- Presses on a patient's skull to hold a head frame still for a day of imaging and treatment.
- Sits in the end of a frame post 10 mm thick, in an M5 thread. Datum: the post's inner face.
- The skull lies 10 to 45 mm inside that face, depending on the patient.
- No more than 45 mm may stand outside the post.
- Tightened with a key from outside.
- Force on the skull: up to 300 N along the screw.
- Touches skin and bone, and goes through an MR scanner.
- 160 a year.

The screw touches bone and enters an MR scanner, so it is titanium grade 2: non-magnetic and tolerated by the body.

Its length follows from the range of heads. Reaching 45 mm through a 10 mm post takes 55 mm; at 60 mm the key end still stands a little outside. On the largest head, 40 mm stands out, within the limit.

It has no head. The M5 thread runs the full length behind the point, and a 2.5 mm hexagon socket, 3 mm deep, is broached into the end. The screw can therefore be turned in until it is flush with the post.

The point is a cone 6 mm long, turned on threaded rod. It bears on a small spot and does not slide. At 300 N the thread's core of 12.7 mm² carries 24 MPa.

CAD program (CadQuery, mm):

```python
"""Fixation screw."""

import math
import cadquery as cq

PIN_Z = (-20, -14, 40)
PIN_SOCKET = 3


def tan(a):
    return math.tan(math.radians(a))


KEY = {3: 2.5, 4: 3, 5: 4, 6: 5, 8: 6, 10: 8, 12: 10, 16: 14, 20: 17}


def pocket(d, depth, top):
    """A drilled hole down from z = top with the drill's point."""
    return (
        cq.Workplane("XZ")
        .polyline([(0, top), (d / 2, top), (d / 2, top - depth), (0, top - depth - d / 2 / tan(59))])
        .close()
        .revolve(360, (0, 0), (0, 1))
    )


screw = (
    cq.Workplane("XZ")
    .polyline(list(zip((0, 2.5, 2.5, 0), (*PIN_Z, PIN_Z[-1]))))
    .close()
    .revolve(360, (0, 0), (0, 1))
)
socket = (
    cq.Workplane("XY", origin=(0, 0, PIN_Z[-1]))
    .polygon(6, KEY[3] / math.cos(math.radians(30)))
    .extrude(-PIN_SOCKET)
)
screw = screw.cut(socket).cut(pocket(KEY[3], PIN_SOCKET + 1, PIN_Z[-1]))

result = screw
```
